- The springy spine of a plush tail that a cat toy pushes out, shakes and winds in. The owner changes the tail by hand, without tools.
- Datum: the swivel's axis (x = 0), at the middle height of the clamp's pocket; x points out along the tail.
- Pocket in the ABS clamp: 17.6 x 8.5 mm from x = 10 to 0, then 5.7 x 8.5 to -12.5, both measured at x = 10 and narrowing inward from there by 0.6 degrees a side. Its roof is open from x = -9.5 to -2.6, where a finger reaches in.
- Fur: ends at x = 160, some 32 mm lower at mid-height than at the root. Its cuff is glued on and tied with a 2.5 mm cable tie at x = 4.9, inside the pocket.
- In use it winds to a radius of about 47 mm and must spring straight again.
- Pull of 30 N along the tail; chewing.
- 60,000 a year.

The core must bend thousands of times, push the fur out again and leave no sharp end when chewed through. A TPU of Shore 55 D does that. A rod 4 mm thick strains by 2/47 = 4% when wound up, and a pull of 30 N puts 30/12.6 = 2.4 MPa on it.

It runs level to x = 64, then droops at 18.5 degrees for 90 mm, so that the tail hangs toward the floor. A 6 mm ball blunts the end inside the fur.

The root is a plug 5 mm wide and 7.8 high. A latch 1.8 mm thick is cut free along its top and points toward the tail. It springs up into the open roof and catches by 0.8 mm. A pull props it against the edge, and a finger pressing it down frees it. How well it holds 30 N is to be tested.

Two beads of 6 mm stand on either side of the tie, to keep the cuff from slipping off.

The part in build123d (millimetres):

```python
"""Tail core. A springy rod with a plug and two beads at its root, and a ball at its end.

The brief's datum, at the middle height of the clamp's pocket, is x = 0, z = 46 here.
"""

import math
from build123d import *

def tan(degrees):
    return math.tan(math.radians(degrees))


def polar(radius, degrees):
    return radius * math.cos(math.radians(degrees)), radius * math.sin(math.radians(degrees))


THIN = 1.5  # wall of the inner mouldings
FINE_DRAFT = 0.6  # ribs, bores and seats
PLAY = 0.2  # running and locating fits between mouldings, on the diameter
GAP = 0.2  # seams
CATCH = 0.8
CLAMP_FRONT = 10
CLAMP_BACK = -14
POCKET_H = 8.5
NOTCH_X = (-9.5, -2.6)  # the plug's latch springs up here, where a finger frees it
CORE_D, CORE_Z, BALL_D = 4, 46, 6
CORE_KNEE, CORE_BEND, CORE_DROOP, CORE_RUN = 64, 30, 18.5, 90  # level to the knee, then downward
PLUG_W, PLUG_H, PLUG_COLLAR, BARB_T = 5, 7.8, 1.4, 1.8
CUFF_SEAT = [(0.8, 3), (1.7, 3), (2.7, 2), (7.1, 2), (8.1, 3), (8.9, 3), (9.9, 2)]  # x and radius: two beads, between which a cable tie draws the fur's cuff down


def on_core(run):
    """The place on the core's drooping length that lies so far beyond its knee, with z along it."""
    along, down = polar(1, CORE_DROOP)
    return Plane((CORE_KNEE + run * along, 0, CORE_Z - run * down), (0, 1, 0), (along, 0, -down))


def plug_profile():
    """A nose and a collar that fill the pocket, and between them a latch that a pull on the tail props against the clamp's roof."""
    half, nose, root, tip = PLUG_H / 2, CLAMP_BACK + THIN + PLAY, NOTCH_X[0], NOTCH_X[1] - GAP
    barb = POCKET_H / 2 - (CLAMP_FRONT - tip) * tan(FINE_DRAFT) + CATCH
    with BuildSketch() as outline:
        Polygon((0, half), (-PLUG_COLLAR, half), (-PLUG_COLLAR, 0.5), (root, 0.5), (root, half - BARB_T), (tip, barb - BARB_T), (tip, barb), (root, half),
                (nose + 1, half), (nose, half - 1), (nose, 1 - half), (nose + 1, -half), (0, -half), align=None)
        fillet([v for v in outline.vertices() if v.Y < half - 1 and v.X < 0 and v.Y > 0 and (abs(v.X - root) < 0.01 or v.Y < 1)], 0.6)
    return outline.sketch


start = CUFF_SEAT[-1][0]
with BuildPart() as core:
    with BuildLine():
        FilletPolyline((start, 0, CORE_Z), (CORE_KNEE, 0, CORE_Z), on_core(CORE_RUN).origin, radius=CORE_BEND)
    with BuildSketch(Plane.YZ.offset(start)):
        with Locations((0, CORE_Z)):
            Circle(CORE_D / 2)
    sweep()
    with Locations(on_core(CORE_RUN)):
        Sphere(BALL_D / 2)
    with BuildSketch(Plane.XY.offset(CORE_Z)):
        Polygon((0, 0), (start, 0), *CUFF_SEAT[::-1], (0, PLUG_W / 2 - GAP), align=None)
    revolve(axis=Axis((0, 0, CORE_Z), (1, 0, 0)))
    extrude(Plane.XZ.shift_origin((0, 0, CORE_Z)) * plug_profile(), PLUG_W / 2, both=True)

result = core.part
```
